A drone's satellite receiver needs open sky and distance from the power leads. It stands at the nose, on the hub's top plate.

Datum: the middle of the mounting place on the plate.
- Plate: 3 mm aluminium with M3 threads 20 mm to the left and right, and an 8 mm hole at the datum.
- Receiver with compass: 58 mm across, 17 mm high, 45 g, level, with three M3 threads evenly spaced on a 42 mm circle, one of them at the front. The lead enters it in the middle of its underside. Its underside must be at least 140 mm up.
- A deck hangs over the rear, 256 mm up; its edge is 37 mm behind the datum. Seen from above, the receiver must clear that edge by 35 mm.
- A 3 mm lead arrives from the rear, close over the plate, and must be protected on its way up.
- A hand may knock the receiver with 30 N.
- Sun, rain, vibration. 25 a year.

Upright, the receiver would clear the deck's edge by only 37 − 29 = 8 mm. So the mast leans forward 12.5 degrees, which moves its head 35 mm at 160 mm height and makes the gap 43 mm. A leaning, tapered, hollow column is simple to print, and PA12 doesn't disturb the compass.

The column tapers from 19 to 15 mm. It flares into a 56 mm head with three screw holes, and at the bottom into a foot 52 × 29 mm and 7 mm thick. A knock of 30 N at the receiver's top makes 30 × 145 = 4,350 N·mm where the column is 19 mm across, 32 mm up: about 7 MPa.

An 8 mm bore follows the lean from end to end. The lead enters it by a 7 mm port in the rear, 13 mm up. Water can leave through the plate's hole.

The part in CadQuery (millimetres):

```python
"""Mast."""

import math
import cadquery as cq

M3_CLEAR = 3.4
MAST_LEAN, MAST_H = 12.5, 160
MAST_D, MAST_TOP_D = 19, 15
MAST_FOOT, MAST_FOOT_T, MAST_SCREW_X = (52, 26), 7, 20
MAST_BORE, MAST_PORT_D, MAST_PORT_Z = 8, 7, 13
MAST_OFFSET = -MAST_H * math.tan(math.radians(MAST_LEAN))
GNSS_D = 58
GNSS_SCREW_R = 21


def lean(z):
    return cq.Vector(0, MAST_OFFSET * z / MAST_H, z)


def leaning_loft(stations):
    rings = [cq.Wire.makeCircle(d / 2, lean(z), cq.Vector(0, 0, 1)) for z, d in stations]
    return cq.Workplane(obj=cq.Solid.makeLoft(rings, True))


stations = [(MAST_FOOT_T, MAST_FOOT[1]), (18, MAST_D + 3), (32, MAST_D), (MAST_H - 20, MAST_TOP_D), (MAST_H - 18, MAST_TOP_D + 3), (MAST_H - 3, MAST_TOP_D + 8)]

foot = (
    cq.Workplane("XY")
    .slot2D(MAST_FOOT[0], MAST_FOOT[1] + 3)
    .pushPoints([(-MAST_SCREW_X, 0), (MAST_SCREW_X, 0)])
    .circle(M3_CLEAR / 2)
    .extrude(MAST_FOOT_T)
)
top = (
    cq.Workplane("XY", origin=(0, MAST_OFFSET, MAST_H))
    .circle(GNSS_D / 2 - 1)
    .polarArray(GNSS_SCREW_R, 30, 360, 3)
    .circle(M3_CLEAR / 2)
    .extrude(-3)
)
bore = leaning_loft([(-1, MAST_BORE), (MAST_H + 1, MAST_BORE)])
# for the receiver's lead
port = (
    cq.Workplane("XZ", origin=lean(MAST_PORT_Z).toTuple())
    .circle(MAST_PORT_D / 2)
    .extrude(-MAST_D)
)

mast = foot.union(leaning_loft(stations)).union(top).cut(bore).cut(port)

result = mast
```
